Keep a 400 W coil heater tight on the 24 mm barrel of a plastic extruder, and give a thermal cut-out, 20 x 7.5 mm, a seat that feels the coil's heat up to its trip point of 320 °C. From a wall in front, which is fitted only after this part, the coil, 28.4 mm across, runs from 3.5 to 55.5 mm; a 2.6 mm stem rises from its last turn at 53.5, past which two glass-braided leads run rearward and must not drop on the barrel; the cut-out's middle is at 27.5, turned 18° from the stem; two steel ties 4.6 mm wide go round everything at 21.5 and 33.5; and a clamp collar stands at 59.5. The part slides on from the front after the coil, has room to a radius of 17 mm beside the cut-out, bears only the pull of the ties, and is needed 3,000 times a year.

Ties laid straight on the coil would press on a few turns only, and the cut-out would rock on them. A sleeve between them spreads the pull over more of the coil and gives the cut-out a smooth seat. I cut it from 0.5 mm sheet and roll it to 28.4 mm inside: thin enough for the ties to bend, and in 304, which stands 320 °C without scaling.

It wraps 350°. The open 10°, on the side away from the stem, is a gap of 2.5 mm, so the ties can close the band by up to 0.8 mm in diameter and draw the coil down with it. 

At 58.5 mm it is longer than the coil, and its rear end is the floor under the leads. A notch there, 4 mm wide and 8.5 mm deep, is open to the rear, so that the band slides past the stem from the front.

The part in CadQuery (millimetres):

```python
"""Heater band. Open along its underside, so that its ties draw it and the coil tight on the barrel; its rear end, notched for the coil's cold end, is the floor under the leads"""

import cadquery as cq

COIL_D = 28.4
COIL_BAND_T = 0.5
COIL_BAND_WRAP = 350
COIL_BAND_NOTCH = (4, 8.5)
BAFFLE_X = 71.5
BAFFLE_T = 2
LOCK_COLLAR_X = 139.5
LOCK_COLLAR_W = 13
COIL_BAND_X = BAFFLE_X + BAFFLE_T
COIL_BAND_L = LOCK_COLLAR_X - LOCK_COLLAR_W / 2 - 1 - COIL_BAND_X
COIL_BAND_R = COIL_D / 2 + COIL_BAND_T


def half_section(*profile):
    """The sketch of a round piece, to be revolved about z; the profile's points are (diameter, z)."""
    return cq.Workplane("XZ").polyline([(d / 2, z) for d, z in profile]).close()


section = half_section((COIL_D, 0), (2 * COIL_BAND_R, 0), (2 * COIL_BAND_R, COIL_BAND_L), (COIL_D, COIL_BAND_L))
band = section.revolve(COIL_BAND_WRAP, (0, 0, 0), (0, 1, 0)).rotate((0, 0, 0), (0, 0, 1), 90 - COIL_BAND_WRAP / 2)
notch = (
    cq.Workplane("XZ")
    .center(0, COIL_BAND_L)
    .slot2D(2 * COIL_BAND_NOTCH[1], COIL_BAND_NOTCH[0], 90)
    .extrude(-COIL_D)
)

result = band.cut(notch)
```
